Upright posts on a machine's floor frame need bracing where they stand at the ends of the side beams. Take the corner where a post's side face meets the beam's top as zero. The post rises 610 mm above it, and its face is 90 mm wide; the beam's top is 75 mm wide and flush with the post's outer face. The beam is a channel, open outward: its top is a 9 mm flange, and its 9 mm web stands under the top's inner edge. A weld bead already runs along the corner. A hanging machine body is lowered past the same face and uses its inner 10 mm, so the brace must stay clear of that strip. At one post the body's control box also comes down beside the brace: at the lowest setting its lower corner is 103 mm from the post's face and 148 mm above the beam. Allow for a shove of 8 kN along the beam, 546 mm above the corner, when the body swings on the crane or a loaded machine is knocked. Workshop floor, spatter and dust. Six go into each machine, 150 a year.

The shove makes 8 kN × 0.546 m = 4.4 kN m at the corner. The post can bear that; the brace is there to spread it over a length of beam, so that the corner weld doesn't take it alone.

A flat triangle of 12 mm S235 does this. It reaches 540 mm up the post, nearly to the height of the shove, and 125 mm along the beam. If it took the whole moment, with the stress in its foot growing from nothing at the corner to its most at the tip, 3 × 4.4 kN m / (12 mm × (125 mm)²) would be 70 MPa there, so mild steel is enough.

The tips end in blunt edges, 15 mm at the head and 10 mm at the foot, because a feather edge would burn away in welding. A 12 mm chamfer at the inner corner steps over the existing bead. At 12 mm thick it fits easily outside the strip that the body needs. Weld it 21 to 33 mm from the post's inner face: that is 11 mm clear of the strip, and its inner 3 mm stand over the beam's web. Farther out, it would bend the flange. Level with the control box's lower corner the brace is 96.4 mm wide, which leaves 6.6 mm, so the foot can't grow without a new look at the box. Laser-cut, welded along both legs, then painted.

CAD program (OpenSCAD, mm):

```openscad
// Gusset.

$fn = 96;

foot = 125;
height = 540;
head = 15;
thickness = 12;
toe = 10;      // upright edge at the end of the foot
chamfer = 12;  // corner between foot and back

linear_extrude(thickness)
    polygon([
        [0, chamfer],
        [chamfer, 0],
        [foot, 0],
        [foot, toe],
        [head, height],
        [0, height]
    ]);
```
